- A face plate that groups the stop button, three keys and the battery gauge on a vehicle's control panel.
- Datum: the centre of the stop button; up is positive.
- Stop button: 22 mm panel type, with a 28 mm collar and a 31 mm head.
- Keys: three 16 mm panel types with 19 mm collars, 27 below, at 36 pitch, the middle one under the stop button.
- Gauge: a 52 x 54 mm body that comes through from behind, centred 45 above. Its lugs, 1.5 thick, have M3 holes at 34 to each side.
- Behind the plate: a flat steel wall 1.5 thick, which has the same openings.
- Neighbours on the wall: a screen from 111 up, a charging socket from 104 to one side, and the wall's lower edge 72 down.
- Struck by hand in an emergency, wiped often.
- 200 vehicles a year, one each.

The part is a flat plate with clean openings, so it is laser-cut from 5052-H32 sheet, then tumbled and anodised black. The dark field sets the controls off from the wall. ISO 13850 asks for yellow behind a stop button. A ring has no room: the middle key's collar begins 17.5 mm from the button's centre and the button's head reaches 15.5, so only 2 mm would show. So a yellow polyester film 80 mm wide and 33 high, centred on the button and with the same 22.3 mm hole, is stuck on the anodised front. It ends 1 mm short of the keys' collars and 1.2 short of the gauge's opening, and shows 24.5 mm to each side of the head. The button's collar clamps it, and its corners are rounded, so that wiping doesn't catch them.

It measures 172 x 138 mm with 10 mm corners. It reaches 97 mm up and 41 down from the stop button, which leaves 14 mm to the screen and 18 to the charging socket.

The openings are 22.3 and 16.2 mm, the standard holes for these buttons. The gauge's opening has 0.3 mm of room on each side.

The sheet is 3 mm thick so that it can be tapped. Two M3 screws from behind pass the gauge's lugs and the wall and end in the plate: 1.5 + 1.5 + 3 = 6 mm, a stock length. They hold gauge and plate together, and no screw head shows in front.

CAD program (CadQuery, mm):

```python
"""Bezel. y is the height above the ground, with the stop button's centre at x = 0, y = 319; z = 0 is the back, which lies on the wall."""

import cadquery as cq

BEZEL, BEZEL_Z, BEZEL_T, GAUGE, GAUGE_Z, STOP_Z, KEY_Z, KEY_PITCH = (172, 138), 347, 3, (52, 54), 364, 319, 292, 36
KEYS = [(k * KEY_PITCH, KEY_Z) for k in (-1, 0, 1)]
GAUGE_SCREWS = [(x, GAUGE_Z) for x in (-GAUGE[0] / 2 - 8, GAUGE[0] / 2 + 8)]


def bezel_openings():
    """Stop button, keys and battery gauge; 22.3 and 16.2 are the IEC 60947-5-1 panel holes."""
    stop = cq.Workplane("XY").center(0, STOP_Z).circle(22.3 / 2).extrude(BEZEL_T)
    keys = cq.Workplane("XY").pushPoints(KEYS).circle(16.2 / 2).extrude(BEZEL_T)
    gauge = (
        cq.Workplane("XY")
        .center(0, GAUGE_Z)
        .rect(GAUGE[0] + 0.6, GAUGE[1] + 0.6)
        .extrude(BEZEL_T)
        .edges("|Z")
        .fillet(1)
    )
    return stop.union(keys).union(gauge)


# The yellow film round the stop button, 80 x 33, is stuck on the front after anodising and isn't drawn
bezel = (
    cq.Workplane("XY")
    .center(0, BEZEL_Z)
    .rect(*BEZEL)
    .extrude(BEZEL_T)
    .edges("|Z")
    .fillet(10)
    .cut(bezel_openings())
    .faces(">Z")
    .workplane(origin=(0, 0, 0))
    .pushPoints(GAUGE_SCREWS)
    .hole(3)
)

result = bezel
```
